The C-shaped side plate of a press brake, 45 mm thick, needs stiffening on its inner face round the throat, where 498 kN at the bend line tries to open it. Measured back from the bend line and up from the floor, the throat runs from (35, 800) to (318, 800), up to (318, 1,310), then to (185, 1,380), with corner radii of 170 and 230 mm; the side plate's rear edge is at 1,250 mm. The stiffener must tie in with the bed's rear face at 35 mm, which ends 815 mm up, and with a head plate's rear face at 185 mm, from 1,380 to 2,040 mm up. A 273 mm tube turns about (520, 1,560) right beside the side plate and must stay clear. Nominal stress halfway up the throat should be 50 MPa or less. 300 are needed a year.

Alone, the side plate sees about 72 MPa at the throat's edge: 60 from bending and 12 from tension. Metal helps most close to that edge, so I add a 30 mm plate that follows the throat exactly and is 300 mm wide halfway up. This brings the nominal stress to about 48 MPa.

The plate is S235 like the frame, flame cut and welded on. It runs without a break from the bed to the head plate, so that both of its ends are tied to what loads the frame. Its foot meets the bed from 730 to 800 mm up.

Above the throat it narrows to a neck whose rear edge is 350 mm behind the bend line. That leaves 170 mm to the tube's axis, and about 33 mm to its surface. The outer corners have radii of 100 to 300 mm, so the added section fades out instead of ending at a sharp corner.

CAD program (build123d, mm):

```python
"""Throat doubler."""

from build123d import *

THROAT = 318
BED_T = 70
HEAD_Y = (125, 185)
HEAD_Z = (1380, 2040)
THROAT_Z, THROAT_R = (800, 1310), (170, 230)  # its lower and upper corner; the full depth begins 970 up, level with the top of the press brake's die
THROAT_LINE = [(HEAD_Y[1], HEAD_Z[0]), (THROAT, THROAT_Z[1], THROAT_R[1]), (THROAT, THROAT_Z[0], THROAT_R[0]), (BED_T / 2, THROAT_Z[0])]
DOUBLER_T, DOUBLER_FOOT, DOUBLER_TOP = (30, 20), (730, 600), 1660  # the first of each pair is this plate's; the second is for another plate, on the side plate's outer face, and isn't used here
TUBE_Y = 520


def outline(corners):
    """A face from corners (u, v), or (u, v, radius) where one is rounded."""
    with BuildSketch(mode=Mode.PRIVATE) as shape:
        with BuildLine():
            Polyline(*[c[:2] for c in corners], close=True)
        make_face()
        for u, v, radius in [c for c in corners if len(c) == 3]:
            fillet(shape.vertices().sort_by_distance((u, v, 0))[0], radius)
    return shape.sketch


def prism(axis, section, span, mode=Mode.ADD):
    """Extrudes a section along an axis. It is drawn in (y, z) for X, (x, z) for Y and (x, y) for Z."""
    a, b = sorted(span) if isinstance(span, tuple) else (-span / 2, span / 2)
    plane = {"X": Plane.YZ.offset(a), "Y": Plane.XZ.offset(-b), "Z": Plane.XY.offset(a)}[axis]
    extrude(plane * (outline(section) if isinstance(section, list) else section), amount=b - a, dir=plane.z_dir, mode=mode)


low, rear, neck = DOUBLER_FOOT[0], THROAT + 300, TUBE_Y - 170
with BuildPart() as doubler:
    prism("X", [(BED_T / 2, low), (rear, low, 300), (rear, 1240, 150), (neck, 1430, 100), (neck, DOUBLER_TOP, 100), (HEAD_Y[1], DOUBLER_TOP), *THROAT_LINE], DOUBLER_T[0])

result = doubler.part
```
